A blower wheel in a 350 °C nitrogen oven is held on its shaft by one screw in the shaft's end. This part passes the screw's force to the wheel's hub. Datum: shaft axis and the hub's end face, mm.

- Hub: 30 outside, bore 16 with a 0.5 chamfer and a keyway.
- The shaft ends 1 inside the hub's face, so the part must bridge the bore. A 60° centre, 8 across, opens the shaft's M6 thread.
- Screw M6 x 16, tightened to about 5.5 kN, on a lock washer 10.8 across and 2.2 thick. At least 6 of thread must engage.
- It may not stand out beyond the hub, and turns with it at up to 2850 rpm.
- Torque goes through the key.
- 120 a year.

This is a plain ring that must not dish into the bore. The lock washer presses out to a radius of 5.4 mm and the hub carries from about 8.5 mm, so the force crosses roughly 3 mm. At 4 mm thick the ring is deeper than that step, and shear at the lock washer's rim is 5500 / (π x 10.8 x 4) = 41 N/mm². Bending decides whether it dishes: spread under the lock washer, the force acts at a radius of about 4.4 mm, 4.1 mm from the hub's edge, and the moment is 5500 x 4.1 / (2 x π) = 3,600 N mm per radian. At 350 °C, where 304 has a proof stress of about 104 N/mm², the whole section carries 104 x 4² / 4 x (12.5 - 3.3) = 3,800. The hole's edge yields, and the ring holds with a factor of only about 1.06. If it starts to dish, the force moves out toward the lock washer's rim, where the arm is 3.1 mm and the moment 2,700.

An outside diameter of 25 mm stays within the hub and leaves about 260 mm² of seat, loaded to 21 N/mm². The 6.6 mm hole fits the M6 screw closely, which limits imbalance. After ring, lock washer and the 1 mm gap, 8.8 mm of screw enters the shaft. The centre cuts into the thread for the first 2.6 mm, so 6.2 mm of full thread engages, just over the 6 mm needed.

Stainless 304 suits the hot, clean gas. The ring is laser-cut from plate and tumbled to take off its burrs.

CAD program (OpenSCAD, mm):

```openscad
// Wheel washer.

$fn = 96;

clear_m6 = 6.6;
wheel_washer = [25, 4];

eps = 0.01;

outside = wheel_washer[0];
inside = clear_m6;
length = wheel_washer[1];

module ring(outside, inside, length) {
    difference() {
        cylinder(d = outside, h = length);
        translate([0, 0, -eps])
            cylinder(d = inside, h = length + 2 * eps);
    }
}

ring(outside, inside, length);
```
